The control panel of our balance needs one face that covers eight switches and keeps spills of water or 70% ethanol out. Take the middle of the lower key row as origin, x across and s up the slope, in mm.

It lies in a recess 0.4 deep, 201 wide at s = -16 and 208 wide at s = 78. A bubble level at (0, -21.5) bites into the lower edge with a radius of 12.5. A clear pane, 158 x 49, lies flush with the recess floor, centred at (0, 36); 153 x 44 of it must stay visible.

Switch stems, 3.5 across, end 0.7 above the recess floor. The tare keys are at (±75, 0), the others at (±15, 0), (±45, 0) and (±87.5, 44). Each switch takes 1.6 N and travels 0.3; the finger may feel 4 N at most. We build 3,000 a year.

Separate keys would leave gaps for liquid, so I make the whole face from one black polyester film, formed warm and then trimmed. PET withstands water and ethanol.

The switch takes 1.6 N of the 4 N allowed, which leaves 2.4 N for bending the film. Over each stem the film, 0.254 mm thick, rises in a flat-topped dome 0.7 mm high, so its underside just touches the stem: no slack to take up and no standing push on the switch. The tare keys are 23 x 14 mm, the others 14 x 14 mm.

The outline stays 0.5 mm inside the recess all round. The film's surface lies 0.15 mm below the panel, so its edge does not catch when wiped. Black film would hide the digits, so a window of 153 x 44 mm is cut out. That leaves a 2.5 mm lap on the pane, where adhesive seals it all round.

The model, in FreeCAD:

```python
"""Keypad. One self-adhesive film, with a key embossed over each switch, whose stem it touches."""

import FreeCAD as App
import Part
from FreeCAD import Vector

PAD_LOW = (100, -15.5)
PAD_HIGH = (103.5, 77.5)
PAD_T = 0.254
KEY_H = 14
TARE_W = 23
KEY_R = 3.5
KEY_RISE = 0.7
KEYS = {"left tare": (-75, 0, TARE_W), "right tare": (75, 0, TARE_W), "print": (-45, 0, KEY_H), "unit": (-15, 0, KEY_H), "cal": (15, 0, KEY_H),
        "setup": (45, 0, KEY_H), "power": (-87.5, 44, KEY_H), "mode": (87.5, 44, KEY_H)}  # x, s, width
WINDOW = (153, 44)
WINDOW_S = 36
LEVEL_S, LEVEL_NOTCH = -21.5, 13


def upright_edges(prism, height):
    """The edges of a prism on z = 0 that join its bottom to its top."""
    return [e for e in prism.Edges if abs(e.CenterOfMass.z - height / 2) < 1e-4]


def rounded(width, depth, radius, height, at=(0, 0)):
    """A block on z = 0, centred at (x, y), with rounded upright edges."""
    box = Part.makeBox(width, depth, height, Vector(at[0] - width / 2, at[1] - depth / 2, 0))
    return box.makeFillet(radius, upright_edges(box, height))


def keypad_film():
    corners = [(PAD_LOW[0], PAD_LOW[1]), (PAD_HIGH[0], PAD_HIGH[1]), (-PAD_HIGH[0], PAD_HIGH[1]), (-PAD_LOW[0], PAD_LOW[1])]
    points = [Vector(x, y, 0) for x, y in corners]
    film = Part.Face(Part.makePolygon(points + points[:1])).extrude(Vector(0, 0, PAD_T))
    for y, radius in ((PAD_LOW[1], 6), (PAD_HIGH[1], 12)):
        film = film.makeFillet(radius, [e for e in upright_edges(film, PAD_T) if abs(e.CenterOfMass.y - y) < 1e-4])
    film = film.cut(Part.makeCylinder(LEVEL_NOTCH, PAD_T + 2, Vector(0, LEVEL_S, -1)))
    return film.makeFillet(5, [e for e in upright_edges(film, PAD_T) if abs(e.CenterOfMass.x) < LEVEL_NOTCH])


def key_domes():
    """Keys that stand on z = 0, straight through the film and sloped at 45 degrees above it."""
    domes = []
    top = PAD_T + KEY_RISE
    for x, s, w in KEYS.values():
        key = rounded(w, KEY_H, KEY_R, top, (x, s))
        rim = [e for e in key.Edges if abs(e.CenterOfMass.z - top) < 1e-4]
        domes.append(key.makeChamfer(KEY_RISE, rim))
    return domes


def keypad_window():
    return rounded(*WINDOW, 2, PAD_T, (0, WINDOW_S))


domes = key_domes()
keypad = keypad_film().fuse(domes).removeSplitter()
keypad = keypad.cut([dome.translated(Vector(0, 0, -PAD_T)) for dome in domes])
keypad = keypad.cut(keypad_window())  # cut out and sealed to the pane all round, not left unprinted

result = keypad.removeSplitter()
Part.show(result)
```
